This part joins the four arms, two legs, upper deck and belly cover of a 9.0 kg survey drone that flies in rain; 15,000 are needed a year. From its underside (z = 0, x forward), the metal arm roots are 25 mm spigots with two flats 23 mm apart that slope down to the rear, by 6 degrees on the front arms and 25 on the rear, on axes at z = 20; their hinge faces lie at (112, ±100.6) and (-120.1, ±99.2), heading 54 and 130 degrees from forward, and the spigots run from 12 to 63 mm behind them. Metal leg sockets of 25 mm lean in 25 degrees through (0, ±76.9, 1.9), the deck lies at z = 37 on twelve M3 screws over a seal 1.4 mm high, and the floor carries a power board, a satellite receiver, an inertial module and a vision bar that looks down, and a gimbal bracket hangs from it on four 2.9 mm screws at (70, ±19) and (106, ±19); each arm lifts up to 44 N, 314 mm out, and one leg may take 177 N on landing, at a skid 188 mm from the middle.

The arm roots and leg sockets decide this part. Full thrust puts 44 N x 0.351 m = 15.4 N m on each spigot; spread along 49.5 mm of a 25 mm bore, that presses with about 1.5 MPa at the ends. A landing asks more: 177 N x 0.116 m = 20.5 N m on one leg socket, which has only 24.5 mm of bore and presses with about 8 MPa. Glass-filled nylon carries both easily, so the frame is injection moulded straight round the roots and leg sockets, with no clamps or screws there. Plastic fills the spigots' flats, so the roots can neither turn nor pull out.

Each root lies in a 32 mm boss on a pedestal, and a 2.4 mm rib behind it ties it to the floor. The outer walls are 2.5 to 2.8 mm thick and the floor 2.5 mm, stiffened by four cross ribs. The mould parts at the arms' axes, and the walls draft 0.6 degrees both ways from there. The deck bosses stand 1.4 mm above the rim, so the screws pull the deck onto hard stops and the seal keeps its height. Eighteen 0.9 mm slits drain the floor. Six of them serve its middle, but the bays ahead of the rib at x = 79 and behind the one at x = -77 need their own. Without one, water would stand 4.5 mm deep in the front bay. The vision bar's housing crosses the rear bay from wall to wall: behind it water would stand 5.5 mm deep, and the satellite receiver lies only 3.5 mm above the floor; ahead of it a narrow gutter would hold water too. So slits 8 mm long in x lie on the centreline at x = 100 and x = -107, and at (-84, ±41) for the gutter's two ends. The pockets on both sides of each arm's boss would fill 33 mm deep, so each of the eight has a slit 3 mm long, in line with the arm.

The part in CadQuery (millimetres):

```python
"""Centre frame. Moulded round the four hinge roots and the two leg sockets. Here z = 0 is the ground, 249 mm below the floor's underside."""

import math
import cadquery as cq

SIDES = (1, -1)  # left, right


def both(*spots):
    """Each (x, y) on the left and on the right."""
    return [(x, s * y) for x, y in spots for s in SIDES]


M3_INSERT = 4
SMALL_PILOT = 1.8
SMALL_BOSS = 5.5
LARGE_PILOT, LARGE_BOSS = 2.3, 7.5  # 2.9 thread-forming screw
FOAM_T = 2
FOAM_GAP = 1.4
SLIT = 0.9  # vents and drains keep out a 1 mm wire
DEEP_DRAFT = 0.6
SHUT_OFF = 3
SPRUE_D = 6
FRONT_HUB, REAR_HUB = (299, 358), (-297, 310)
FRONT_HEADING, REAR_HEADING = 54, 130
FRONT_ARM, REAR_ARM = 314, 271  # hinge face to motor axis
FRONT_TILT, REAR_TILT = -6, 25  # the front arms fold down, the rear arms up over them
ARM_Z = 269
LEAN = 4  # the motors lean in at the top
HINGE_D = 32
HEAD_L = 12
ROOT_D = 25
ROOT_L = 63
ROOT_FLAT = 11.5
ROOT_FLAT_XS = (-40, -28)
TUBE_H = 23
CAP_FACE = -28
EYE_T = 8.5
WASHER_T = 0.5
HUB_T = 4
HUB_Z = CAP_FACE - HUB_T
BLADE_Z = HUB_Z - WASHER_T - EYE_T / 2
PLAN = [(-128, 34, 8), (-76, 78, 8), (-40, 54, 20), (36, 54, 20), (66, 78, 8), (124, 36, 8)]  # left half: x, y, corner radius
BELLY_Z, FRAME_Z, FLOOR_Z, DECK_Z, DECK_TOP = 240, 249, 251.5, 286, 288.5
FRAME_WALL = 3
DECK_SCREWS = both((-8, 58.5), (8, 58.5), (-116, 25), (-52, 53), (49, 54.5), (113, 26))  # the first four are over the leg bosses
FRAME_RIB, CORNER_R, FLOOR_RIBS, SPRUE_AT = 2.4, 1.2, [(79, 256), (-77, 256), (-12, 253.5), (2, 253.5)], (10, -8)  # floor ribs: x, top
RIM_Z = DECK_Z - FOAM_GAP
BELLY_SCREWS = both((-106, 30), (-5, 40))
BRACKET_SCREWS = both((70, 19), (106, 19))
FLOOR_BOSSES = [(BELLY_SCREWS, FLOOR_Z + 2.5), (BRACKET_SCREWS, FLOOR_Z + 5)]  # places, top
DRAINS = both((-55, 10), (-5, 28), (40, 10), (-84, 41)) + [(100, 0), (-107, 0)]  # each bay of the floor has its own
POCKET_DRAINS, POCKET_DRAIN_L = both((-57, 18)), 3  # on both sides of an arm's boss, in the arm's x and y
TIE_X, TIE_DROP = -80, 5  # bridge for each arm's cable tie
LOW_BEACON = (-5, 12)
POWER_Z = 256
POWER_HOLES = both((-33, 43), (18, 44))
BAR_S = 10
BAR_REACH = 5
BAR_SCREW = 14
LOW_BAR_SCREWS = [(s * BAR_SCREW, 0) for s in SIDES]
RTK_X, RTK_Z = -107, 255
RTK_SCREWS = both((RTK_X, 15))
DAMPERS = both((91, 9), (109, 9))
SKID_Y = 188
FOOT_D = 25
SPLAY = 25
PLUG_SEAT = 246
KEY_Z = 267
KEY_D = 4
KEY_L = 28
SOCKET_D = 25
BOSS_FROM = 263
SOCKET_TOP = 287.5
BOSS_TO = 291
LEG_BOSS_D = 33
LENGTHWISE = cq.Location(cq.Plane.named("YZ"))


def spin(angle, x=0.0, y=0.0):
    """A place at (x, y), turned about z."""
    return cq.Location((x, y, 0), (0, 0, 1), angle)


class Arm:
    """One arm's frames."""

    def __init__(self, front, side):
        (x, y), heading, length, tilt = (FRONT_HUB, FRONT_HEADING, FRONT_ARM, FRONT_TILT) if front else (REAR_HUB, REAR_HEADING, REAR_ARM, REAR_TILT)
        reach = length + (TUBE_H - BLADE_Z) * math.sin(math.radians(LEAN))
        self.axis = cq.Location((x, side * y, ARM_Z), (0, 0, 1), side * heading) * cq.Location((-reach, 0, 0))
        self.hinge = self.axis * cq.Location((0, 0, 0), (1, 0, 0), tilt if (side > 0) == front else 180 - tilt)


ARMS = [Arm(True, 1), Arm(True, -1), Arm(False, 1), Arm(False, -1)]
LEGS = [cq.Location((0, s * SKID_Y, FOOT_D / 2), (1, 0, 0), s * SPLAY) for s in SIDES]
LOW_BAR = cq.Location(cq.Plane(origin=(-88, 0, BELLY_Z + BAR_REACH), xDir=(0, 1, 0), normal=(0, 0, -1)))


def level(z, at=cq.Location()):
    return cq.Workplane(cq.Plane(at * cq.Location((0, 0, z))))


def placed(part, at):
    return cq.Workplane(obj=part.val().moved(at))


def outline(points, sketch):
    """A polygon of (x, y, corner radius), drawn on a workplane."""
    for i, (x, y, r) in enumerate(points):
        corner = cq.Vector(x, y)
        back = (cq.Vector(*points[i - 1][:2]) - corner).normalized()
        ahead = (cq.Vector(*points[(i + 1) % len(points)][:2]) - corner).normalized()
        half = back.getAngle(ahead) / 2
        start, end = corner + back * (r / math.tan(half)), corner + ahead * (r / math.tan(half))
        sketch = sketch.lineTo(start.x, start.y) if i else sketch.moveTo(start.x, start.y)
        if r > 0:
            mid = corner + (back + ahead).normalized() * (r / math.sin(half) - r)
            sketch = sketch.threePointArc((mid.x, mid.y), (end.x, end.y))
    return sketch.close()


def block(x0, x1, y0, y1, z0, z1, at=cq.Location()):
    return level(z0, at).moveTo((x0 + x1) / 2, (y0 + y1) / 2).rect(x1 - x0, y1 - y0).extrude(z1 - z0)


def posts(d, spots, z0, z1, at=cq.Location()):
    return level(z0, at).pushPoints(spots).circle(d / 2).extrude(z1 - z0)


def turned(profile, at=cq.Location()):
    """Revolves a profile of (diameter, place along the axis)."""
    part = cq.Workplane("XZ").polyline([(d / 2, h) for d, h in profile]).close().revolve(360, (0, 0, 0), (0, 1, 0))
    return placed(part, at)


CENTRE = [(0, 0)]


def inset(points, by):
    """A clockwise polygon of (x, y, radius), drawn in on all sides."""
    result = []
    for a, b, c in zip(points[-1:] + points, points, points[1:] + points[:1]):
        u = (cq.Vector(*b[:2]) - cq.Vector(*a[:2])).normalized()
        v = (cq.Vector(*c[:2]) - cq.Vector(*b[:2])).normalized()
        shift = cq.Vector(u.y + v.y, -u.x - v.x) * (by / (1 + u.dot(v)))
        result.append((b[0] + shift.x, b[1] + shift.y, b[2] and max(b[2] + by * math.copysign(1, u.cross(v).z), min(b[2], 1))))
    return result


def oblong(x0, x1, y0, y1, r=0.0):
    (x0, x1), (y0, y1) = sorted((x0, x1)), sorted((y0, y1))
    return [(x0, y1, r), (x1, y1, r), (x1, y0, r), (x0, y0, r)]


def lean(height, draft=DEEP_DRAFT):
    return height * math.tan(math.radians(draft))


def draw(points, large, small, at, angle):
    """A prism that narrows from its outline at z = large to z = small."""
    return outline(points, level(large, at)).extrude(small - large, taper=angle)


def tapered(points, small, large, at=cq.Location(), draft=DEEP_DRAFT, true=None):
    """A drafted prism that grows from z = small to z = large. The outline holds at z = true, or else at the small end."""
    past = (large - (small if true is None else true)) * math.copysign(1, large - small)
    return draw(inset(points, -lean(past, draft)), large, small, at, draft)


def parted(points, low, parting, high, at=cq.Location(), draft=DEEP_DRAFT):
    """A prism that is drafted both ways from its parting line."""
    return draw(points, parting, low, at, draft).union(draw(points, parting, high, at, draft))


def cones(d, spots, small, large, at=cq.Location(), draft=DEEP_DRAFT):
    """Drafted bosses or cored holes; d holds at the small end."""
    radius = d / 2 + lean(abs(large - small), draft)
    return level(large, at).pushPoints(spots).circle(radius).extrude(small - large, taper=draft)


def mirrored(half):
    return half + [(x, -y, r) for x, y, r in half[::-1]]


def drains(spots, z0, z1, length=8, at=cq.Location()):
    return level(z0, at).pushPoints(spots).rect(length, SLIT).extrude(z1 - z0)


def insert_holes(spots, top, floor):
    """Tapered seats for M3 inserts, cored on to the boss's floor."""
    return cones(M3_INSERT - 2 * lean(top - 1 - floor), spots, floor, top)


def frame_room():
    """The frame's hollow. It leaves a second wall behind each arm's boss, and ribs across the floor"""
    room = tapered(inset(mirrored(PLAN), FRAME_WALL), FLOOR_Z, DECK_TOP)
    for arm in ARMS:
        room = room.cut(tapered(oblong(-ROOT_L, FRAME_RIB - ROOT_L, -70, 70), DECK_TOP + 1 - ARM_Z, FRAME_Z - ARM_Z, arm.axis, true=0))
    cells = [cell.fillet(CORNER_R, [e for e in cell.Edges() if e.Center().z < RIM_Z]) for cell in room.solids().vals()]
    room = cq.Workplane(obj=cq.Compound.makeCompound(cells))
    for x, top in FLOOR_RIBS:
        y = 53 if x < 50 else 48
        room = room.cut(tapered(oblong(x - 1, x + 1, -y, y), top, FRAME_Z))
    return room


def root_spigot(past=0.0):
    spigot = posts(ROOT_D, CENTRE, -ROOT_L - past, -HEAD_L, LENGTHWISE)
    for s in SIDES:
        spigot = spigot.cut(block(*ROOT_FLAT_XS, -ROOT_D, ROOT_D, s * ROOT_FLAT, s * ROOT_D))
    return spigot


def socket_spigot():
    """The ends of the key pin anchor the leg's socket in the frame."""
    spigot = turned([(0, BOSS_FROM), (SOCKET_D, BOSS_FROM), (SOCKET_D, SOCKET_TOP - 0.5), (SOCKET_D - 1, SOCKET_TOP), (0, SOCKET_TOP)], spin(90))
    return spigot.union(placed(make_dowel(KEY_D, KEY_L), cq.Location((-KEY_L / 2, 0, KEY_Z), (0, 1, 0), 90)))


def frame_corings(frame):
    """What is cored from below: pedestals, tie bridges, the downward vision bar's pocket and the screws' bosses"""
    pedestal = tapered(oblong(3 - ROOT_L, 14.3 - ROOT_L, 2.4 - HINGE_D / 2, HINGE_D / 2 - 2.4), -4, FRAME_Z - ARM_Z - 1)
    pedestal = pedestal.cut(posts(HINGE_D, CENTRE, -ROOT_L, 0, LENGTHWISE))
    for arm in ARMS:
        frame = frame.cut(placed(pedestal, arm.axis))
        frame = frame.cut(tapered(oblong(TIE_X - 2.2, TIE_X + 2.2, -2.2, 2.2), -TIE_DROP - 2, FRAME_Z - ARM_Z - 1, arm.axis, SHUT_OFF))
    for t, s in both((1, 1), (-1, 1)):  # the corners behind the leg bosses
        frame = frame.cut(tapered(oblong(t * 6.8, t * 10, s * 54.3, s * 56.5), ARM_Z + 2, FRAME_Z + 6, true=ARM_Z - 4))
    frame = frame.cut(tapered(oblong(-37, 37, -5.5, 5.5, 1), -BAR_S, 0, LOW_BAR))
    frame = frame.cut(posts(SMALL_PILOT, LOW_BAR_SCREWS, -BAR_S - 5.5, 0, LOW_BAR))
    frame = frame.cut(cones(3.6, DECK_SCREWS[4:], DECK_Z - 9, FRAME_Z))
    for spots, top in FLOOR_BOSSES:
        frame = frame.cut(posts(LARGE_PILOT, spots, BELLY_Z, top - 1.2))
    return frame


def make_dowel(d, length):
    return turned([(0, 0), (0.8 * d, 0), (d, d / 10), (d, length - d / 10), (0.8 * d, length), (0, length)])


room, root, socket = frame_room(), root_spigot(1), socket_spigot()
frame = parted(mirrored(PLAN), FRAME_Z, ARM_Z, RIM_Z)
for s, leg in zip(SIDES, LEGS):
    boss = parted(oblong(-13, 13, s * 52, s * 72), FRAME_Z + 1, ARM_Z, RIM_Z)
    boss = boss.cut(cq.Workplane("YZ", origin=(-14, 0, 0)).polyline([(s * 63, RIM_Z), (s * 73, 277.3), (s * 73, RIM_Z)]).close().extrude(28))
    boss = boss.cut(tapered(oblong(-10, 10, s * 50, s * 73), ARM_Z - 4, FRAME_Z))
    for t in SIDES:  # three gussets over the boss
        boss = boss.cut(tapered(oblong(t * 1.3, t * 10.4, s * 63.2, s * 75), ARM_Z + 1, RIM_Z))
    boss = boss.cut(block(-20, 20, -20, 20, PLUG_SEAT - 10, BOSS_FROM, leg))
    boss = boss.union(turned([(0, BOSS_FROM), (LEG_BOSS_D, BOSS_FROM), (LEG_BOSS_D, BOSS_TO - 3), (LEG_BOSS_D - 6, BOSS_TO), (0, BOSS_TO)], leg * spin(90 * s)))
    boss = boss.cut(tapered(oblong(-3.3, 3.3, s * 54, s * 61, 1), RIM_Z - 11, DECK_Z))
    frame = frame.union(boss)
frame = frame.cut(room)
for arm in ARMS:  # each boss stands on a pedestal
    frame = frame.union(tapered(oblong(1 - ROOT_L, 16.5 - ROOT_L, -HINGE_D / 2 - 0.3, HINGE_D / 2 + 0.3), 0, FLOOR_Z - ARM_Z - 1, arm.axis))
    frame = frame.union(posts(HINGE_D, CENTRE, 1.5 - ROOT_L, -HEAD_L, arm.axis * LENGTHWISE * spin(-90)))
    frame = frame.union(tapered(oblong(TIE_X - 5, TIE_X + 5, -2, 2), -TIE_DROP, FLOOR_Z - ARM_Z - 1, arm.axis))
frame = frame.cut(outline(inset(mirrored(PLAN), -0.3), level(RIM_Z)).extrude(FOAM_T))
for arm in ARMS:
    frame = frame.cut(placed(root, arm.hinge))
for leg in LEGS:
    frame = frame.cut(placed(socket, leg))
frame = frame.union(tapered(oblong(-39, 39, -7.5, 7.5, 2), -BAR_S - 2, -5, LOW_BAR))
frame = frame.union(cones(SMALL_BOSS, LOW_BAR_SCREWS, -BAR_S - 6.5, -BAR_S, LOW_BAR))
frame = frame.cut(posts(9, CENTRE, -BAR_S - 3, 0, LOW_BAR))
frame = frame.union(cones(8, DECK_SCREWS[4:], DECK_Z, FLOOR_Z - 1))
for x, y in DECK_SCREWS[6:10]:  # webs join these bosses to the wall
    web_at = spin(math.copysign(90 + math.copysign(36, x), y), x, y)
    frame = frame.union(tapered(oblong(0, 6, -2.2, 2.2), RIM_Z - 1, FLOOR_Z - 1, web_at))
frame = frame.union(posts(8, DECK_SCREWS[:4], RIM_Z - 1, DECK_Z))
frame = frame.cut(insert_holes(DECK_SCREWS[:4], DECK_Z, DECK_Z - 13))
frame = frame.cut(insert_holes(DECK_SCREWS[4:], DECK_Z, DECK_Z - 7))
for spots, top in ((POWER_HOLES, POWER_Z), (RTK_SCREWS, RTK_Z)):
    frame = frame.union(cones(SMALL_BOSS, spots, top, FLOOR_Z - 1))
    frame = frame.cut(posts(SMALL_PILOT, spots, FRAME_Z + 0.9, top))
for spots, top in FLOOR_BOSSES:
    for tip in (BELLY_Z + 5, top):
        frame = frame.union(cones(LARGE_BOSS, spots, tip, FLOOR_Z - 1))
frame = frame.union(cones(SPRUE_D, [SPRUE_AT], BELLY_Z + 3, FLOOR_Z - 1, draft=2))  # the stub of the sprue
frame = frame.union(posts(3, DAMPERS, FLOOR_Z - 1, FLOOR_Z + 1.5))  # pegs locate the dampers
frame = frame_corings(frame)
frame = frame.cut(posts(7.6, [LOW_BEACON], FRAME_Z, FLOOR_Z))
frame = frame.cut(drains(DRAINS, FRAME_Z, FLOOR_Z))
for arm in ARMS:  # the pockets beside each boss
    frame = frame.cut(drains(POCKET_DRAINS, FRAME_Z - ARM_Z, FLOOR_Z - ARM_Z, POCKET_DRAIN_L, arm.axis))

result = frame
```
